At the top of a wall rack's gate this part, welded to the crossbar's outer face, surrounds a pivot pin and stops the gate both shut and at 90 degrees; two a rack, 3,000 a year. From the pin's axis and that face, an 11 mm bush needs a seat 9 mm beyond the face, the frame has an edge 8 mm outboard at a height of 11, and a wear pad lies at a height of 16 that must not be touched in normal use, though it should be met before that edge if the frame is 2 mm short. Mounted turned 5 degrees inward, it has to meet a wall 72 mm behind the pin with 0.3 of play when shut, and when open a rubber buffer 30 wide, centred 59 from the pin with its face 7 off the part's middle plane, with 1.06 kN; the crossbar supports it to 33 from the pin, where its rounded edge begins.

One piece of S355 bar, 14 × 14, sawn and milled in one set-up, does both jobs: a round boss at the pin and a tail that reaches the stops.

- Height 14 leaves 2 mm to the pad. If the frame is 2 short, the flat sole meets the pad while the heel is still 5 clear of the frame's edge.
- The boss is 14 in diameter and 9 high, 2 short of the frame's edge. The square heel behind it would reach 9.9 as it turns, past the edge at 8, so it is only 4 thick and passes 7 clear.
- The tail is 71.4 long: 72 less the play, corrected for the 5 degrees.
- The sides are 7 from the middle plane, where the buffer waits. From the end of the crossbar's flat to the middle of the buffer, 1,060 N × 26 mm on 457 mm³ is 60 MPa.

The seat of 11 is reamed together with the crossbar's after welding, so that one bush fits both.

The model, in CadQuery:

```python
"""Upper skid, drawn upside down: z = 0 is the crossbar's outer face and heights from it run to -z; the pin's axis is x = y = 0."""

from math import cos, radians, sin
import cadquery as cq

T = 4
BUSH_SEAT = 11
PIN_Y = 40
MEMBER_W = 116
SKID_W, SKID_H, SKID_BASE, BOSS_H, FOOT_FROM = 14, 16, 4, 9, 8
SKID_SKEW, SHUT_PLAY, TOP_PLAY = 5, 0.3, 2  # turned inward along the gate's path; play at the back, and above the gate
TAIL = (MEMBER_W - T - PIN_Y - SHUT_PLAY - SKID_W / 2 * sin(radians(SKID_SKEW))) / cos(radians(SKID_SKEW))
height = SKID_H - TOP_PLAY

base = cq.Workplane("XY", origin=(0, -SKID_W / 2, -SKID_BASE)).box(
    SKID_W, SKID_W / 2 + TAIL, SKID_BASE, centered=(True, False, False)
)
boss = cq.Workplane("XY").circle(SKID_W / 2).extrude(-BOSS_H)
foot = (
    cq.Workplane("YZ")
    .polyline([(TAIL, -height), (TAIL, 0), (0, 0), (0, -BOSS_H), (FOOT_FROM, -BOSS_H), (FOOT_FROM, -height)])
    .close()
    .extrude(SKID_W / 2, both=True)
)

result = (
    base.union(boss)
    .union(foot)
    .faces(">Z")
    .workplane(origin=(0, 0, 0))
    .hole(BUSH_SEAT)
)
```
